A battery of 150 x 260 x 92 mm and 4.9 kg lies on a hinged steel plate in a cart. It needs something to stop it from shifting along its 150 mm direction.

Datum: the battery's middle, on the plate's upper face. A foam pad, 3.5 mm thick under load, goes beneath the battery. A strap passes over it lengthwise and comes down at both ends; its inner faces are 132 mm from the middle, and it holds the battery down and endways. Fuse holders start 80 mm from the middle on one long side.

Sill blows reach three times gravity. For service the plate tilts 40 degrees, so that the battery leans on one long side. The box is dry. One is needed per cart, 200 a year.

Only two sides need holding, since the strap looks after the other directions. So a plain channel is enough, open at both ends: 2 mm DC01, laser cut, with two bends and no corners to weld.

Inside it is 152 mm wide, which gives the battery 1 mm on each side. Outside it is 156 mm, so it ends 78 mm from the middle, 2 mm short of the fuse holders.

The sides are 25 mm high. With base and pad under the battery they hold it over 19.5 mm. A blow of three times gravity pushes with 144 N; even at the top edge that gives 144 x 23 / 167 mm³ = 20 MPa at the bend. Leaning at 40 degrees asks far less.

It is 250 mm long, so each end stays 7 mm clear of the strap. The flat base is welded to the plate and the pad glued into it.

CAD program (build123d, mm):

```python
"""Battery tray."""

from build123d import *

WALL_T = 2  # sheet thickness
BATTERY = (150, 260, 92)
TRAY_H = 25


def outline(points, plane=Plane.XY):
    """A face through (x, y) corners; (x, y, r) rounds that corner."""
    with BuildSketch(plane) as face:
        Polygon(*[p[:2] for p in points], align=None)
        for p in points:
            if len(p) == 3:
                fillet(face.vertices().sort_by_distance((p[0], p[1], 0))[0], p[2])
    return face.sketch


def channel(width, leg, t, plane=Plane.XY):
    """A bent U, inner radius t, its back on the x axis and its legs toward +y."""
    w = width / 2
    return outline([(-w, leg), (-w, 0, 2 * t), (w, 0, 2 * t), (w, leg), (w - t, leg), (w - t, t, t), (t - w, t, t), (t - w, leg)], plane)


TRAY_W, TRAY_L = BATTERY[0] + 2 * WALL_T + 2, BATTERY[1] - 10

with BuildPart() as tray:
    extrude(channel(TRAY_W, TRAY_H, WALL_T, Plane.XZ), TRAY_L / 2, both=True)

result = tray.part
```
